Between the two wheel bearings of a slow crawler, something has to keep the inner rings apart while a lock nut clamps them against the axle's collar. The axle seat is 35 mm with a k6 fit. The rings' facing sides are 26 mm apart, reach out to about 47 mm and have 1 mm chamfers at the bore. A separate sleeve of the same length and 62 mm bore stands between the outer rings. When the crawler turns on the spot, side thrust could reach the tyre's load of 7,500 N, on top of the clamping. It turns at 10 rpm in grease, with some damp, and 80 are used a year.

This is a short tube whose length matters most: 26 mm, with both ends faced parallel, so that tightening the nut doesn't bend the axle or shift one bearing against the other.

I turn it from 303 stainless, which machines easily and doesn't rust in the damp. The 35.2 mm bore slides over the bearing seat without marking it. At 42 mm outside, it presses only on the inner rings and stays 10 mm clear of the outer sleeve.

With 0.5 mm chamfers on the tube and 1 mm on the rings, contact runs from 37 to 41 mm diameter, or 245 mm². The side thrust makes 7,500 / 245 = 31 MPa there, which leaves ample room for the nut's clamping.

The model, in build123d:

```python
"""Inner spacer."""

from itertools import groupby
from math import radians, tan
from build123d import *

UP = (0, 0, 1)
RIGHT = (1, 0, 0)
AHEAD = (0, 1, 0)
STANDING = (Align.CENTER, Align.CENTER, Align.MIN)
LEAD_IN = 0.5
AXLE_D = 35
AXLE_BEARING_W = 23
BEARING_X = (425, 474)  # inboard faces
SPACER_D = 42


def drill(holes):
    """Cuts the holes into the part that is being built; threads are plain, at the major diameter."""
    for _, alike in groupby(sorted(holes, key=lambda h: h[2:]), key=lambda h: h[2:]):
        alike = list(alike)
        h = alike[0]
        with Locations(*[facing(each.at, each.along) for each in alike]):
            Cylinder(h.d / 2, h.depth, align=STANDING, mode=Mode.SUBTRACT)
            if h.tap:
                Cylinder(h.tap / 2, h.tap_depth, align=STANDING, mode=Mode.SUBTRACT)
            if h.sink:
                Cone(h.sink / 2, 0, h.sink / 2 / tan(radians(h.angle / 2)), align=STANDING, mode=Mode.SUBTRACT)
            if h.end == "point":
                with Locations((0, 0, h.depth)):
                    Cone(h.d / 2, 0, h.d / 2 / tan(radians(59)), align=STANDING, mode=Mode.SUBTRACT)


def facing(point, way, turn=0):
    """A place whose z axis points that way."""
    return Location(Plane(origin=point, x_dir=UP if abs(way[0]) == 1 else AHEAD if way[0] else RIGHT, z_dir=way)) * Rot(0, 0, turn)


def section(corners):
    """Half section of a turned piece about z, from corners (diameter, z), (diameter, z, chamfer) or (diameter, z, radius, fillet)."""
    with BuildSketch(Plane.XZ) as half:
        Polygon(*[(c[0] / 2, c[1]) for c in corners], align=None)
        for d, z, size, *rounded in [c for c in corners if len(c) > 2]:
            (fillet if rounded else chamfer)(half.vertices().sort_by_distance((d / 2, z, 0))[0], size)
    return half.sketch


def tube(bore, outside, length, edge=LEAD_IN):
    return [(d, z, edge) if edge else (d, z) for d, z in ((bore, 0), (outside, 0), (outside, length), (bore, length))]


SPACER_LENGTH = BEARING_X[1] - BEARING_X[0] - AXLE_BEARING_W
INNER_SPACER_SECTION = tube(AXLE_D + 0.2, SPACER_D, SPACER_LENGTH)
corners = INNER_SPACER_SECTION
holes = ()

with BuildPart() as piece:
    revolve(section(corners), Axis.Z)
    drill(holes)

result = piece.part
```
